The lower bay of a hotel delivery robot stands on this shelf. x from centre, y rearward from the wheel axle, h above the shelf's top face.
- Front uprights have inner faces at x ±191.5, y 40 to 60. Dowels, 4 mm, stick out 3 mm at y 45, h 12 and 48; M4 threads are at y 53, h 20 and 40. They set the shelf's height.
- A back plate starts at y 204, with M4 screws from behind at x ±118, h −18.5.
- Side covers screw on at x ±191.5, y 150, h 40.
- A spacer with an M4 thread can support the shelf at (0, −100).
- Door shafts turn in pressed-in bushes, 8 mm outside, at (±194, −78); M3 studs stand at (±120, −55).
- Closed doors: inside faces at y −263 and x ±215. Their front corners curve in, through about (±184, −217) and (±198, −191).
- A lidar at (0, −195) sweeps 270 degrees directly below, blind only toward the rear.
- Load 100 N, half of it near y −165. 3,000 yearly.

The lidar leaves no room for ribs under the front, so the stiffening has to go up. I bend laser-cut 2.5 mm 5052 aluminium. Side flanges 54 mm high fold up against the uprights, and only the two rear tabs fold down, in the lidar's blind sector.

The flanges have slots, open to the front, for the dowels. The shelf is lowered behind them and slides forward until it seats. Screws then only clamp, and the dowels set the height that the doors depend on.

The front reaches y −254. With 50 N at y −165, 199 mm ahead of the side flanges, it would sink at least 3 mm as a free cantilever, so I use the spacer at (0, −100).

Ears reach x ±211 to carry the door shafts, and stop at y 24 so they pass the uprights during the slide. The bush seats are reamed after cutting, because a laser-cut hole is too rough for a press fit.

The model, in FreeCAD:

```python
"""Lower shelf. z counts from the floor: the shelf's top face, h = 0 in the brief, lies at z = 243.5."""

import math
import FreeCAD as App
import Part
from FreeCAD import Vector

X, Y, Z = Vector(1, 0, 0), Vector(0, 1, 0), Vector(0, 0, 1)
SIDES = (1, -1)  # the robot's left, then its right
FAR = 400
SLOT_TOP = 241
SHELF_T = 2.5
FRAME_X = 191.5
UPRIGHT_Y = 50
FLANGE_H, FLANGE_FRONT, EAR_Y = 54, 34, 24
SHELF_SCREW_Y = UPRIGHT_Y + 3
SHELF_SCREWS = (20, 40)
DOWEL_Y = UPRIGHT_Y - 5
SHELF_DOWELS = (12, 48)
DOWEL_D = 4
DOWEL_SLOT = 4.1
PANEL_FLANGE_Y = 150
BACK_Y = 204
REAR_TABS = (118, 225)  # x, z of the screws
PROP_Y = -100
SHAFT = (194, -78)
STUD = (120, -55)
IDLE_END = (6, 5)
IDLE_SEAT = IDLE_END[0] + 2  # reamed H7 for the bushes
CLINCH = {3: 4.2, 4: 5.4, 5: 6.4}  # the hole for a self-clinching nut or standoff, by its thread
SHELF_REAR = [(183, EAR_Y, 1), (183, BACK_Y - 8, 3)]


def outline(corners):
    """A closed wire in the XY plane through corners (x, y) or (x, y, radius)."""
    points = [Vector(c[0], c[1], 0) for c in corners]
    bends, edges = [], []
    for k, corner in enumerate(corners):
        p = points[k]
        come = (p - points[k - 1]).normalize()
        go = (points[(k + 1) % len(points)] - p).normalize()
        turn = come.getAngle(go)
        r = corner[2] if len(corner) > 2 else 0
        back = r * math.tan(turn / 2)
        middle = p + (go - come).normalize() * (r / math.cos(turn / 2) - r)
        bends.append((p - come * back, middle, p + go * back))
    for a, b in zip(bends, bends[1:] + bends[:1]):
        if (a[2] - a[0]).Length > 1e-5:
            edges.append(Part.Arc(*a).toShape())
        edges.append(Part.LineSegment(a[2], b[0]).toShape())
    return Part.Wire(edges)


def side_plane(x):
    """Sketch plane with y, z."""
    return App.Placement(Vector(x, 0, 0), App.Rotation(Vector(1, 1, 1), 120))


def front_plane(y):
    """Sketch plane with x, z."""
    return App.Placement(Vector(0, y, 0), App.Rotation(X, 90))


def level(z):
    return App.Placement(Vector(0, 0, z), App.Rotation())


def both_sides(half):
    """The corners of an outline from those of its +x half."""
    return [*half, *((-c[0], *c[1:]) for c in reversed(half))]


def holes(points, way, d, depth=8.0):
    """Cutters for a pattern of holes that reach depth to both sides of their points."""
    return [Part.makeCylinder(d / 2, 2 * depth, p - way * depth, way) for p in points]


def pad(planes, corners, start, end):
    """Sketches an outline and extrudes it."""
    sketch = Part.Face(outline(corners))
    sketch.Placement = planes(start)
    return sketch.extrude(planes(end).Base - planes(start).Base)


def dowel_slot(z):
    """Cutter for a slot in both flanges that ends on the dowel at height z and opens to the front."""
    r = DOWEL_SLOT / 2
    end = DOWEL_Y - (DOWEL_SLOT - DOWEL_D) / 2
    low, high = Vector(-FAR, end, z - r), Vector(-FAR, end, z + r)
    front = Vector(0, -40, 0)
    wire = Part.Wire([
        Part.LineSegment(low + front, low).toShape(),
        Part.Arc(low, Vector(-FAR, end + r, z), high).toShape(),
        Part.LineSegment(high, high + front).toShape(),
        Part.LineSegment(high + front, low + front).toShape(),
    ])
    return Part.Face(wire).extrude(X * (2 * FAR))


z = SLOT_TOP + SHELF_T
under = z - SHELF_T
tab_x, tab_z = REAR_TABS

plate = pad(level, both_sides([(128, -254, 90), (198, -190, 70), (211, -110, 20), (211, EAR_Y, 3), *SHELF_REAR]), under, z)

# Side flanges and rear tabs, bent to an inside radius of SHELF_T
folded = []
for s in SIDES:
    folded.append(pad(front_plane, [
        (s * 175, under),
        (s * FRAME_X, under, 2 * SHELF_T),
        (s * FRAME_X, z + FLANGE_H),
        (s * (FRAME_X - SHELF_T), z + FLANGE_H),
        (s * (FRAME_X - SHELF_T), z, SHELF_T),
        (s * 175, z),
    ], FLANGE_FRONT, 168))
    folded.append(pad(side_plane, [
        (185, z),
        (BACK_Y, z, 2 * SHELF_T),
        (BACK_Y, tab_z - 9),
        (BACK_Y - SHELF_T, tab_z - 9),
        (BACK_Y - SHELF_T, under, SHELF_T),
        (185, under),
    ], s * tab_x - 15, s * tab_x + 15))
part = plate.multiFuse(folded).removeSplitter()

cuts = holes([Vector(0, SHELF_SCREW_Y, z + h) for h in SHELF_SCREWS] + [Vector(0, PANEL_FLANGE_Y, z + SHELF_SCREWS[1])], X, 4.5, 200)
cuts += holes([Vector(s * tab_x, BACK_Y, tab_z) for s in SIDES], Y, CLINCH[4])
cuts += [dowel_slot(z + h) for h in SHELF_DOWELS]
cuts += holes([Vector(s * STUD[0], STUD[1], z) for s in SIDES], Z, 3.4)
cuts += holes([Vector(s * SHAFT[0], SHAFT[1], z) for s in SIDES], Z, IDLE_SEAT)
cuts += holes([Vector(0, PROP_Y, z)], Z, 4.5)

result = part.cut(cuts).removeSplitter()
Part.show(result)
```
